This lid closes a robot's hull and carries its arm. Origin: robot's middle, on the gasket; x left, y rearward, z up.

- Hull rim: 330 wide, y -337 to 335, with a 240 waist between y ±210; 18 M4 threads.
- A nose cover needs the front free above z 5, 210 wide, to y -296. Below it the hull's rim is set back, to y -306 between x ±83 and to y -318 from there to x ±105, and must be covered.
- Two accessory rails at x ±96, underside z 39, M4 screws every 65 mm.
- Two battery packs, together 145 x 138 about (0, -72), lift out. A 170 x 184 hatch about (0, -64) covers them.
- Arm connector, 41.4 x 13.4, at (21, 52), with M6 guide pins at x -20 and 62.
- Antennas, M12 x 1, at (±145, 138); tether socket at (-147, -76); charging socket, M16 x 1, in the rear face. Their cables lead inside.
- Behind y 66, cables rise to z 31 near the middle.
- The arm can lift a rail with 750 N at one foot.
- Rain.
- 50 a year.

Rails, connector and guide pins must lie true to each other, so the deck is milled in one piece from 6061-T6 plate.

The raised middle is 12 mm thick under the rails. Their M4 threads are 9 deep and blind, so water cannot follow them. The guide pins' threads go through and need sealant. Between the rails I thin the roof to 4 mm, ahead of the hatch and behind the connector; its underside at z 35 clears the cables by 4. Beside the raised middle the roof is 6 mm.

The battery opening is 150 x 160, which leaves 2.5 mm or more round the packs. Its 8.5 mm corners suit a 16 mm cutter.

At the waist the rim is 16 wide, enough for gasket and screws. Antennas and tether stand outside the waist, over open air, so each gets a boss with a 6.8 mm cable way drilled in from the side and plugged. Paint protects the outside, with threads masked.

The model, in CadQuery:

```python
"""Deck. Its underside, which is z 0 in the brief, lies at z 135 here."""

import math
import cadquery as cq

FINE_PITCH = 1  # of the threads for the antennas and the charging socket
CLEARANCE = {3: 3.4, 4: 4.5, 5: 5.5, 6: 6.6, 8: 9}  # ISO 273
COUNTERBORE = {3: 6, 4: 8, 5: 9.5, 6: 11}
HULL_HALF = 165
HULL_FRONT = -337
HULL_REAR = 335
HULL_RIM = 134
EAR_FROM, EAR_INNER, EAR_WALL, END_WALL = 210, 105, 12, 10
WAIST_ROOM = 104
WAIST_HALF = 110
WAIST_RIM = 120
BOW_Y = -306
BOW_WALL = 4
BOW_CHEEK = (83, -318)
POCKET_R = 8.5  # corners that a 16 mm cutter leaves
GASKET, DECK_TOP, SPINE_TOP, SPINE_HALF, SPINE_FRONT, SPINE_REAR = 1, 168, 174, 108, -296, 312
DECK_UNDER = HULL_RIM + GASKET
DECK_SHELF, DECK_BOSS_UNDER, DECK_DUCT_Z, DECK_ROOM, DECK_VAULT, DECK_LIP = 162, 146, 154, 162, 170, 140
DECK_SCREWS = [(s * x, y) for s in (1, -1) for x, y in [*((113, -144 + 89 * k) for k in range(5)), (159, -240), (159, 240)]]
DECK_END_SCREWS = [(s * x, y) for s in (1, -1) for x, y in ((148, HULL_FRONT + END_WALL / 2), (60, HULL_REAR - END_WALL / 2))]
DECK_END_SEAT, DECK_TAIL, REAR_SLOPE_FROM, REAR_SLOPE = 137, 145, 280, 22.5
EAR_SCREWS, EAR_SCREWS_UP = (122, 132), 30  # accessory threads on the front chamfers
ANTENNA_AT, TETHER_AT, TETHER_BOLTS, TETHER_HOLE = (145, 138), (-147, -76), 26, 12
ARM_SOCKET_AT = (21, 52)
ARM_SOCKET_SLOT = (42, 14, 4.5)
ARM_SOCKET_SCREWS = 26
GUIDE_PINS = {"Small guide pin": (-20, 8), "Large guide pin": (62, 10)}
RAIL_AT = 96
RAIL_SCREWS = range(-285, 301, 65)
CHARGE_AT = (-70, 158)
HATCH_Y = -64
HATCH_OPENING = (150, 160)
HATCH_RIM = (10, 12)
HATCH_SCREWS_AT = 62
EYE_THREAD = 16


def outline(work, *outlines):
    """Closed outlines through corners (x, y), or (x, y, radius) where the corner is rounded."""
    for corners in outlines:
        spots = [cq.Vector(c[0], c[1]) for c in corners]
        for k, corner in enumerate(corners):
            p = spots[k]
            a, b = (spots[k - 1] - p).normalized(), (spots[(k + 1) % len(spots)] - p).normalized()
            half, r = a.getAngle(b) / 2, corner[2] if len(corner) > 2 else 0
            start = p + a * (r / math.tan(half))
            work = work.lineTo(start.x, start.y) if k else work.moveTo(start.x, start.y)
            if r:
                work = work.threePointArc(p + (a + b).normalized() * (r / math.sin(half) - r), p + b * (r / math.tan(half)))
        work = work.close()
    return work


def both_sides(half):
    """The corners of an outline that is symmetric about x = 0, from those with x > 0."""
    return [*half, *((-c[0], *c[1:]) for c in reversed(half))]


def polar(r, degrees):
    return r * math.cos(math.radians(degrees)), r * math.sin(math.radians(degrees))


def ring(r, count, start=0):
    return [polar(r, start + 360 * k / count) for k in range(count)]


def grid(w, h):
    return [(x * w / 2, y * h / 2) for x in (-1, 1) for y in (-1, 1)]


def top(z):
    return cq.Workplane("XY", origin=(0, 0, z))


def drill(body, work, spots, d, depth):
    """Holes into the face that the workplane lies on."""
    return body.cut(work.pushPoints(spots).circle(d / 2).extrude(-depth))


def threaded(body, work, spots, m, depth, pitch=None):
    """Tapped holes, drawn at the thread's outside diameter; coarse, unless a pitch is given."""
    return drill(body, work, spots, m, depth)


def counterbored(body, work, spots, m, depth, seat):
    body = drill(body, work, spots, COUNTERBORE[m], seat)
    return drill(body, work, spots, CLEARANCE[m], depth)


def hull_room(front, rear, bow=BOW_Y + BOW_WALL):
    out, ear = HULL_HALF - EAR_WALL, EAR_FROM + 8
    return both_sides([(WAIST_HALF + 1, bow, 1), (WAIST_HALF + 1, front, POCKET_R), (out, front, POCKET_R), (out, -ear, POCKET_R), (WAIST_ROOM, -ear, 2), (WAIST_ROOM, ear, 2), (out, ear, POCKET_R), (out, rear, POCKET_R)])


def hull_side(s, station, y, z):
    """The workplane at a station on side s, facing outward, with x upward."""
    return cq.Workplane(cq.Plane((s * station, y, z), (0, 0, 1), (s, 0, 0)))


HATCH = [side + 2 * rim for side, rim in zip(HATCH_OPENING, HATCH_RIM)]
HATCH_SCREWS = [(x, HATCH_Y + y) for x, y in grid(2 * HATCH_SCREWS_AT, HATCH[1] - HATCH_RIM[1])]
DECK_BOSSES = [ANTENNA_AT, (-ANTENNA_AT[0], ANTENNA_AT[1]), TETHER_AT]
SOCKET_SCREWS = ring(ARM_SOCKET_SCREWS, 2)
EAR_FACE = cq.Plane(cq.Vector(0, HULL_FRONT, DECK_UNDER + 2) + cq.Vector(0, 1, 1).normalized() * EAR_SCREWS_UP, (1, 0, 0), (0, -1, 1))

height = DECK_TOP - DECK_UNDER
plan = both_sides([(BOW_CHEEK[0], BOW_Y, POCKET_R - 2), (*BOW_CHEEK, 2), (EAR_INNER, BOW_CHEEK[1], POCKET_R - 2), (EAR_INNER, HULL_FRONT, 2), (HULL_HALF, HULL_FRONT, 8), (HULL_HALF, HULL_REAR, 8)])
deck = outline(top(DECK_UNDER), plan).extrude(height)
deck = deck.union(outline(top(DECK_TOP), both_sides([(SPINE_HALF, SPINE_FRONT, 2), (SPINE_HALF, SPINE_REAR)])).extrude(SPINE_TOP - DECK_TOP))
deck = deck.cut(
    outline(
        cq.Workplane("YZ"),
        [(HULL_FRONT, DECK_UNDER + 2), (HULL_FRONT + height - 2, DECK_TOP), (HULL_FRONT, DECK_TOP)],
        [(SPINE_REAR, DECK_TAIL), (HULL_REAR, DECK_TAIL), (HULL_REAR, DECK_TOP), (SPINE_REAR, DECK_TOP)],
    ).extrude(HULL_HALF, both=True)
)
for x in (-HULL_HALF, SPINE_HALF):
    slope = [(REAR_SLOPE_FROM, DECK_TOP), (SPINE_REAR, DECK_TOP - (SPINE_REAR - REAR_SLOPE_FROM) * math.tan(math.radians(REAR_SLOPE))), (SPINE_REAR, DECK_TOP)]
    deck = deck.cut(outline(cq.Workplane("YZ", origin=(x, 0, 0)), slope).extrude(HULL_HALF - SPINE_HALF))

# room for the nose
deck = deck.cut(outline(top(DECK_LIP), both_sides([(EAR_INNER, HULL_FRONT), (EAR_INNER, SPINE_FRONT, 4.5)])).extrude(SPINE_TOP - DECK_LIP))

# the shelves beside the waist
for s in (1, -1):
    shelf = [(s * WAIST_RIM, -EAR_FROM, POCKET_R), (s * HULL_HALF, -EAR_FROM), (s * HULL_HALF, EAR_FROM), (s * WAIST_RIM, EAR_FROM, POCKET_R)]
    deck = deck.cut(outline(top(DECK_UNDER), shelf).extrude(DECK_BOSS_UNDER - DECK_UNDER))
    ends = [-EAR_FROM, *(y + d for x, y in sorted(DECK_BOSSES, key=lambda p: p[1]) if x * s > 0 for d in (-19, 19)), EAR_FROM]
    for a, b in zip(ends[::2], ends[1::2]):
        shelf = [(s * WAIST_RIM, a, POCKET_R), (s * HULL_HALF, a), (s * HULL_HALF, b), (s * WAIST_RIM, b, POCKET_R)]
        deck = deck.cut(outline(top(DECK_BOSS_UNDER), shelf).extrude(DECK_SHELF - DECK_BOSS_UNDER))

# the inside, in three steps under the chamfers
deck = deck.cut(outline(top(DECK_UNDER), hull_room(-310, SPINE_REAR - 4, SPINE_FRONT + 5)).extrude(12))
deck = deck.cut(outline(top(DECK_UNDER), hull_room(SPINE_FRONT + 5, REAR_SLOPE_FROM)[2:-2]).extrude(DECK_ROOM - DECK_UNDER))
for front, rear in ((SPINE_FRONT + 5, HATCH_Y - HATCH[1] / 2), (ARM_SOCKET_AT[1] + ARM_SOCKET_SLOT[1], SPINE_REAR - 4)):
    vault = both_sides([(RAIL_AT - 8, front, POCKET_R), (RAIL_AT - 8, rear, POCKET_R)])
    deck = deck.cut(outline(top(DECK_UNDER), vault).extrude(DECK_VAULT - DECK_UNDER))

for at, (w, h, r) in (((0, HATCH_Y), (*HATCH_OPENING, POCKET_R)), (ARM_SOCKET_AT, ARM_SOCKET_SLOT)):
    deck = deck.cut(top(DECK_ROOM).center(*at).rect(w, h).extrude(SPINE_TOP - DECK_ROOM).edges("|Z").fillet(r))

deck = drill(deck, top(DECK_TOP), DECK_SCREWS, CLEARANCE[4], height)
deck = counterbored(deck, top(DECK_TOP), DECK_END_SCREWS, 4, height, DECK_TOP - DECK_END_SEAT)
deck = threaded(deck, top(SPINE_TOP), [(s * RAIL_AT, y) for s in (1, -1) for y in RAIL_SCREWS] + HATCH_SCREWS, 4, 9)
deck = threaded(deck, cq.Workplane("ZX", origin=(CHARGE_AT[0], SPINE_REAR, CHARGE_AT[1])), [(0, 0)], EYE_THREAD, 4, FINE_PITCH)
deck = threaded(deck, top(SPINE_TOP), [(ARM_SOCKET_AT[0] + x, ARM_SOCKET_AT[1] + y) for x, y in SOCKET_SCREWS], 3, 8)
deck = threaded(deck, top(SPINE_TOP), [(x, ARM_SOCKET_AT[1]) for x, _ in GUIDE_PINS.values()], 6, SPINE_TOP - DECK_ROOM)
deck = threaded(deck, top(DECK_TOP), DECK_BOSSES[:2], 12, 18, FINE_PITCH)
deck = drill(deck, top(DECK_TOP), [TETHER_AT], TETHER_HOLE, 18)
deck = threaded(deck, top(DECK_TOP), [(TETHER_AT[0] + x, TETHER_AT[1] + y) for x, y in grid(TETHER_BOLTS, TETHER_BOLTS)], 3, 9)
deck = threaded(deck, cq.Workplane(EAR_FACE), [(s * x, 0) for s in (1, -1) for x in EAR_SCREWS], 4, 8)
for x, y in DECK_BOSSES:  # cable ways, plugged from outside
    side = hull_side(math.copysign(1, x), HULL_HALF, y, DECK_DUCT_Z)
    deck = threaded(deck, side, [(0, 0)], 8, 10)
    side = hull_side(math.copysign(1, x), HULL_HALF, y, DECK_DUCT_Z)
    deck = drill(deck, side, [(0, 0)], 6.8, HULL_HALF - WAIST_ROOM)

result = deck
```
